The slide carries the glass and top plate of a microscope stage and moves 76 mm left-right over a carriage plate. In mm right of and behind its centre, heights above that plate: 3 mm balls at ±57 back, 4 high, on bonded 1.1 mm triangular wires, guide bars' faces at ±57.5; 2 × 6 mm pins at ±84 right, pressed in flush with this part's long sides, to stop the wires; glass 117 × 96 centred at (−21, −4.5) and a 180 mm long top frame, both seated 12.5 high, the frame's M2 screws at (65, −34.5/25.5), (−86, −34.5/25.5), (−85, 47) and (−85, −54.7); light needed from −78 to 36 and −51.5 to 41.5; a rack 12 wide and 3 thick, tips at 61.4 back, underside 9 high, M2.5 screws at (9/44/79, 52.9); two stop heads on the plate, 3.8 across, 1.4 high, 35.2 apart, 37.5 back. It bears 40 N anywhere on the glass and 200 N between rack and stop; 1,000 a year.

The light must stay clear over the whole travel, which makes this part a frame. Its window is 115 × 94 mm: wide enough for the light, and 1 mm smaller than the glass on every side, which leaves a ledge for it.

The window also stops the travel. Its side walls meet the outer sides of the two heads, and 115 − 35.2 − 3.8 = 76 mm. The slide runs 0.5 mm above the plate, so 0.9 mm of each head's height bears.

The body is 180 × 113 × 12 mm, 1 mm from each guide bar. Grooves 1.1 mm deep in its long sides take the hard wires. At the rear, a rebate 3.5 mm deep seats the rack 0.5 mm below the top face, with 3.4 mm of metal between rebate and groove. Its wall stands 0.4 mm clear of the rack's back, so the rack can be shifted to set the mesh.

I mill it from aluminium 6061-T6 and anodise it black. All screw threads are blind.

The part in CadQuery (millimetres):

```python
"""Slide. Its underside is z = 0 and runs 0.5 mm above the carriage plate.

X_ROW_Z, SLIDE_Z and X_RACK_Z count from 12 mm below that plate's top.
"""

from math import cos, radians
import cadquery as cq

X_TRAVEL = 76
X_AT = -17
WIDTH = 180
DEPTH = 155
PITCH = {2: 0.4, 2.5: 0.45, 3: 0.5, 4: 0.7}
FLAT_TAP = 4.2
RACK_TAP = 4.7
PIN_D = 2
PIN_L = 6
BALL_D = 3
WIRE_LEG = 1.1
GAP = 1
GROOVE_H = BALL_D * cos(radians(45)) + WIRE_LEG
GROOVE_DEPTH = (GROOVE_H - GAP) / 2
DISC_D = 20  # the keyseat cutter, which runs out at the grooves' ends
X_GROOVE_L = WIDTH - 12
STOP_PIN_DEPTH = PIN_L + 1
X_ROW_Z = 16
MODULE = 0.5
TEETH = 19
HELIX = 20
PITCH_R = MODULE * TEETH / cos(radians(HELIX)) / 2
KNOB_Y = 66
X_RACK_X = 44
RACK_SCREWS = (-35, 0, 35)
X_SCREW_BACK = 8
BAR_W = 20
BAR_Y = DEPTH / 2 - BAR_W
SLIDE_Z, SLIDE_T, SLIDE_W = 12.5, 12, 2 * (BAR_Y - GAP)
X_RACK_Z, REBATE_Y = 21, 49
X_RACK_SCREW_Y = KNOB_Y - PITCH_R - X_SCREW_BACK
GLASS_L = 117
GLASS_W = 96
GLASS_X, GLASS_Y = -X_AT - X_TRAVEL / 2, -4.5
WINDOW_L, WINDOW_W, WINDOW_R = GLASS_L - 2, GLASS_W - 2, 3.5
STRIP_SCREW_X = -86
SCREW_ROWS = (GLASS_Y - 30, GLASS_Y + 30)
TOP_SCREWS = [(65, y) for y in SCREW_ROWS] + [(-85, 47), (-85, -54.7)]
STRIP_SCREWS = [(STRIP_SCREW_X, y) for y in SCREW_ROWS]


def tapped(body, z, points, d, depth):
    """A blind thread, drilled two pitches deeper."""
    return (
        body.copyWorkplane(cq.Workplane("XY", origin=(0, 0, z)))
        .pushPoints(points)
        .hole(d, depth)
        .pushPoints(points)
        .hole(d - PITCH[d], depth + 2 * PITCH[d])
    )


def reamed(body, face, points, depth):
    """A blind hole for a pin, drilled a little deeper."""
    return (
        body.copyWorkplane(cq.Workplane(face))
        .pushPoints(points)
        .hole(PIN_D, depth)
        .pushPoints(points)
        .hole(PIN_D - 0.2, depth + 0.5)
    )


def disc_cut(centre, length, width):
    """What a disc cutter takes out along a straight line."""
    return (
        cq.Workplane("XY", origin=centre)
        .slot2D(length + DISC_D, DISC_D)
        .extrude(width / 2, both=True)
    )


def race_groove(body, side, length):
    """A groove about a point on its face, with the holes for its stop pins."""
    y, z = SLIDE_W / 2, X_ROW_Z - SLIDE_Z
    face = cq.Plane(origin=(0, side * y, z), xDir=(-side, 0, 0), normal=(0, side, 0))
    centre = (0, side * (y + DISC_D / 2 - GROOVE_DEPTH), z)
    body = body.cut(disc_cut(centre, length, GROOVE_H))
    return reamed(body, face, [(-length / 2, 0), (length / 2, 0)], STOP_PIN_DEPTH)


window = (
    cq.Workplane("XY", origin=(GLASS_X, GLASS_Y, 0))
    .box(WINDOW_L, WINDOW_W, SLIDE_T, centered=(True, True, False))
    .edges("|Z")
    .fillet(WINDOW_R)
)
# seat of the rack
rebate = cq.Workplane("XY", origin=(0, REBATE_Y, X_RACK_Z - SLIDE_Z)).box(
    WIDTH, BAR_W, SLIDE_T, centered=(True, False, False)
)

slide = (
    cq.Workplane("XY")
    .box(WIDTH, SLIDE_W, SLIDE_T, centered=(True, True, False))
    .cut(window)
    .cut(rebate)
)
for side in (-1, 1):
    slide = race_groove(slide, side, X_GROOVE_L)
slide = tapped(slide, SLIDE_T, TOP_SCREWS + STRIP_SCREWS, 2, FLAT_TAP)
slide = tapped(
    slide,
    X_RACK_Z - SLIDE_Z,
    [(X_RACK_X + s, X_RACK_SCREW_Y) for s in RACK_SCREWS],
    2.5,
    RACK_TAP,
)

result = slide
```
